The moving arm of a bead blaster is a tube that carries its own blast air. Its rear end must be closed round the hose connection. Everything is centred on the tube's axis.

- Tube: mild steel, 40 mm square outside, 2 mm wall, 5 mm outer corner radius, cut square.
- Hose connection: mild steel, with a 26 mm seat 10 mm long that passes through this part, and a 36 mm collar that rests on its outer face.
- Air inside at 0.8 MPa; the joints must be tight.
- The arm's drive pulls or pushes on the hose connection with up to 620 N, 90 mm off the axis.
- Nothing may stand outside the tube's outline, the weld included: at assembly this end goes first through the arm's guides, which leave 0.3 mm of play across the tube.
- One per arm, 300 a year.

A flat plate closes the tube and carries the drive's load from the hose connection to the tube walls. S235 welds to both neighbours, and the welds also make the seal.

The plate is 38 mm square, 1 mm inside the tube's edge all round. That step gives the outer weld a corner to lie in. The bead is ground flush with the tube's flats, so that the arm goes through its guides; the 0.7 mm throat of a 1 mm fillet then carries the drive and the air at about 60 MPa. The corners have a 5 mm radius like the tube's. The centre hole is 26.2 mm, a loose fit for the 26 mm seat.

The offset drive twists the connection with 620 × 0.09 = 56 N m. Across the 26 mm seat this is about 2.1 kN on each side, 5 mm from the tube's inner wall. At 4.76 mm thick the plate sees roughly 110 MPa, and the air's pressure adds about 15 MPa. The seat also stands 5.2 mm through on the inside, enough for a fillet weld made before the plate goes on the tube. The blank is laser cut and deburred.

CAD program (CadQuery, mm):

```python
"""Arm end plate."""

import cadquery as cq

THIN_PLATE = 4.76
CUT_PLAY = 0.2
ARM_R = 5
CAP_W = 38
TAIL_SEAT = 26

result = (
    cq.Workplane("XY")
    .rect(CAP_W, CAP_W)
    .extrude(THIN_PLATE)
    .edges("|Z")
    .fillet(ARM_R)
    .faces(">Z")
    .workplane()
    .hole(TAIL_SEAT + CUT_PLAY)
)
```
